- Stops a toothed belt from creeping down off a small pulley on an upright shaft.
- Above it: the pulley's lower face, 22.7 mm in diameter, 2.7 mm above the base plate. The belt's lower edge runs at 2.9 mm, and its back lies 13.1 mm from the shaft's axis.
- Below it: a ball bearing whose top is at 1.07 mm. The inner ring, 9.35 mm outside, turns with the shaft; the outer ring stands still.
- Shaft at this height: 6.36 mm.
- A fixed lip on the plate, 1.3 mm high, comes within 11.3 mm of the shaft's axis.
- Only light rubbing from the belt. 400 a year.

There is just 1.63 mm between bearing and pulley, and the part has to fill it so that it is held between the two without a fixing of its own.

A 9 mm boss, 0.63 mm high, stands on the bearing's inner ring and keeps the disc off the outer one. The disc is 1 mm thick. Its underside is then at 1.70 mm, which clears the plate's lip by 0.4 mm; a disc much thicker would rub there. At 26.2 mm in diameter it reaches just to the belt's back, so the whole edge of the belt has something to run against. The 6.5 mm bore slides over the journal.

The belt only brushes it, so 6061 is enough, and the disc is turned complete from bar.

The part in CadQuery (millimetres):

```python
"""Belt flange. z = 0 is the boss's underside, on the bearing's top, 1.07 mm above the base plate; +z points up."""

import cadquery as cq

STEER_BEARING_BORE, STEER_BEARING_LIP = 6.35, 1.07
EDGE = 0.3
SMALL_PULLEY_H = 2.7
BELT_FLANGE_D, BELT_FLANGE_T, BELT_FLANGE_BOSS = 26.2, 1, 9

BELT_FLANGE_L = SMALL_PULLEY_H - STEER_BEARING_LIP

result = (
    cq.Workplane("XY")
    .circle(BELT_FLANGE_BOSS / 2)
    .extrude(BELT_FLANGE_L)
    .union(
        cq.Workplane("XY", origin=(0, 0, BELT_FLANGE_L - BELT_FLANGE_T))
        .circle(BELT_FLANGE_D / 2)
        .extrude(BELT_FLANGE_T)
    )
    .faces(">Z")
    .workplane()
    .hole(STEER_BEARING_BORE + 0.15)
    # both ends of the bore
    .edges("%CIRCLE")
    .edges(cq.selectors.RadiusNthSelector(0))
    .chamfer(EDGE)
)
```
